- Handle for the drawers of a period-style book press; two on each of two drawers, 240 a year.
- Datum: the drawer's front face, on the axis of the hole.
- The drawer front is 18 mm thick and 98.5 high. A 12 mm hole goes right through it at mid-height.
- Room: the knob may stand out up to 90 from the datum face.
- Load: a full drawer weighs about 60 N and slides wood on wood, so one knob alone may have to pull 24 N.
- It is gripped by fingers, often damp ones, and shows at the front of the piece.

At 240 a year, this is plain lathe work: beech dowel stock, turned head outward and parted off, with the grain along the axis.

The spigot is 11.9 mm across and 18 mm long, filling the hole with 0.1 mm for glue. A 24 N pull on its 670 mm² of glue is 0.04 MPa, so no screw is needed.

Outside is a 38 mm rose, which covers the edge of the hole and seats the knob square. A neck about 21 mm across follows, then a 38 mm bun. Fingers hook nearly 9 mm behind the bun, so a damp hand does not rely on friction. The whole knob stands out 38 mm, well inside its room. Two fine lines are cut round the bun for looks. Black paint seals the wood against damp hands.

CAD program (CadQuery, mm):

```python
"""Knob."""

import cadquery as cq

GLUE_PLAY = 0.1
FRONT_T = 18
KNOB_HOLE = 12
KNOB = [(38, 0), (38, 2), (31, 6, 4), (22, 13.5, -5), (30, 17.5), (38, 26, 11.5), (26, 35.5, 11), (0, 38, 35)]
KNOB_RINGS, RING_R = [(38, 25.5), (37, 29)], 0.5  # two incised lines round the bun


def turned(rows):
    """A solid of revolution about Z."""
    d0, z0 = rows[0]
    profile = cq.Workplane("XZ").moveTo(d0 / 2, z0)
    for d, z, *arc in rows[1:]:
        if arc:
            profile = profile.radiusArc((d / 2, z), -arc[0])
        else:
            profile = profile.lineTo(d / 2, z)
    return profile.close().revolve(360, (0, 0, 0), (0, 1, 0))


def spigot(hole, length):
    """Profile of a spigot under z = 0 that is glued into that hole."""
    d = hole - GLUE_PLAY
    return [(0, -length), (d, -length), (d, 0)]


knob = turned(spigot(KNOB_HOLE, FRONT_T) + KNOB)
for d, z in KNOB_RINGS:
    knob = knob.cut(cq.Workplane(obj=cq.Solid.makeTorus(d / 2, RING_R, cq.Vector(0, 0, z), cq.Vector(0, 0, 1))))

result = knob
```
